The front and rear shells of a robot's body meet along an upright seam on each side. Both are painted ABS, 4 mm thick, formed and trimmed, so the nominal 1 mm gap varies and the edges can spring apart. We want a piece that keeps the two faces level between heights of about 570 and 790 mm.

It is fixed to the front shell for good. The rear shell is pushed on from behind and pulled off for service, so it must find its way without snagging. The shells' inside faces at the seam lie about 231 mm from the robot's centre line at the lower height and 213 mm at the upper, in a gentle curve.

A visitor's hand may press on the seam with 50 N. Nothing may show outside, and the same piece should serve left and right. 200 a year.

A backing strip behind both edges keeps them level against a push from outside: it is glued to the front shell, and the rear shell slides over it whatever the gap. It is 220 mm long and reaches 20 mm to each side of the seam's middle.

Its outer face must match a double curve, so I sinter it in PA12, which needs no tool at 200 a year. It sits 0.1 mm inside the shells, which is the room for glue in front and for sliding behind.

It is 4 mm thick. 50 N at the tip of the 20 mm lap, spread over the 80 mm of a palm, gives 4.7 MPa, and PA12 bears some 45 MPa.

The edge that meets the rear shell has a ramp, 7 mm long and 2.5 mm deep, to catch a shell that has sprung inward. I put the same ramp on the front edge. The strip is then symmetrical about the seam, so one piece fits both sides.

The strip alone can't hold a rear edge that springs outward: the edge would stand proud by all that it has sprung. So I ask the rear shell's designer for two ABS clips at each seam, 30 mm long and centred at heights of 610 and 750 mm. Their feet, 15 mm wide, are glued to the shell's inside from 22 mm behind the seam's middle, clear of the strip's end. From each foot a tongue, 4 mm thick, slides 10 mm in behind the strip, 4.4 mm from the shell's inside face. The strip's back lies 4.1 mm from that face, which leaves the edge 0.3 mm of play.

The shell is some 0.6 mm wider at the tongue's tip than at the strip's end, so a square tip would catch there. It needs a bevel on its outer side, 5 mm long and 2.5 mm deep, which also takes in an edge that has sprung 2 mm outward. I leave the strip's back plain for the tongues, so it still fits both sides.

The model, in CadQuery:

```python
"""Seam strip."""

import functools
import math
import cadquery as cq

TOP = 1070
WALL = 4
BODY_ROWS = [(15, 273, 273, 2), (50, 281, 281, 2), (100, 288, 288, 2), (146, 287, 287, 2), (211, 279, 272, 2), (284, 267, 245, 2.06),
             (360, 256, 221, 2.17), (470, 244, 201, 2.3), (600, 233, 189, 2.43), (738, 220, 180, 2.55), (860, 215, 173, 2.62),
             (950, 213, 168, 2.66), (1000, 209, 160, 2.7), (1032, 198, 145, 2.7), (1055, 178, 122, 2.65), (1067, 140, 93, 2.5),
             (1070, 85, 60, 2.25), (1070, 35, 28, 2)]
DRAFT = 0.03  # slope at the seam, for the forming tool
CROWN_Z = 960  # above this the top leans away from the seam as well
GLUE = 0.1
STRIP_ZS, STRIP_LAP, STRIP_RAMP = (570, 790), 20, (7, 2.5)  # the strip behind each seam, and the ramp that leads the rear shell onto it


def lofted(spot, wall, count, across):
    """A solid through count sections of the surface spot(t, u), t from 0 to 1 and u from -1 to 1, taken wall inside it."""
    wires = []
    for i in range(count):
        t, points = i / (count - 1), []
        for k in range(across):
            u = 2 * k / (across - 1) - 1
            outward = (spot(t, u + 0.005) - spot(t, u - 0.005)).cross(spot(min(t + 0.002, 1), u) - spot(max(t - 0.002, 0), u)).normalized()
            points.append(spot(t, u) - outward * wall)
        if i in (0, count - 1):  # the end sections stay flat
            first, middle, last = points[0], points[across // 2], points[-1]
            normal = (middle - first).cross(last - first).normalized()
            points = [p - normal * (p - first).dot(normal) for p in points]
        wires.append(cq.Wire.assembleEdges([cq.Edge.makeSpline(points, parameters=list(range(across))),
                                            cq.Edge.makeLine(points[-1], points[0])]))
    return cq.Solid.makeLoft(wires)


@functools.cache
def body_row(t):
    """Half width, half depth, height and fullness at the share t of the way up the body."""
    a, b, z = body_guide().positionAt(t).toTuple()
    fullness = [lo[3] + (hi[3] - lo[3]) * (b - lo[2]) / (hi[2] - lo[2]) for lo, hi in zip(BODY_ROWS[3:], BODY_ROWS[4:]) if hi[2] <= b <= lo[2]]
    return a, b, z, fullness[0] if fullness else 2


@functools.cache
def body_guide():
    return cq.Edge.makeSpline([cq.Vector(a, b, z) for z, a, b, n in BODY_ROWS])


def body_spot(t, u):
    a, b, z, n = body_row(t)
    s, c = math.sin(math.radians(100 * u)), math.cos(math.radians(100 * u))
    r = (abs(s) ** n + abs(c) ** n) ** (-1 / n)
    y = -b * r * c
    crown = max(z - CROWN_Z, 0) / (TOP - CROWN_Z)
    return cq.Vector(a * r * s + DRAFT * y * s ** 9, y, z + DRAFT * y * crown ** 3)


@functools.cache
def body_skin(wall=0):
    """The front half of the body, running a little past the seam."""
    return lofted(body_spot, wall, 56, 27)


strip = (
    cq.Workplane(origin=(180, -STRIP_LAP, STRIP_ZS[0]))
    .box(120, STRIP_LAP, STRIP_ZS[1] - STRIP_ZS[0], centered=False)
    .intersect(body_skin(WALL).translate(cq.Vector(-GLUE, 0, 0)))
    .cut(body_skin(WALL).translate(cq.Vector(-GLUE - WALL, 0, 0)))
)

# the ramp runs 7 along the outside and 2.5 into the flat end; chamfer measures its first length on the edge's first face
edge = strip.faces("<Y").edges().filter(lambda e: e.Length() > 100).edges(">X")
first_face = edge.val().ancestors(strip.val(), "Face").Faces()[0]
ramp = STRIP_RAMP[::-1] if first_face.geomType() == "PLANE" else STRIP_RAMP
strip = edge.chamfer(*ramp).mirror("XZ", union=True)

result = strip
```
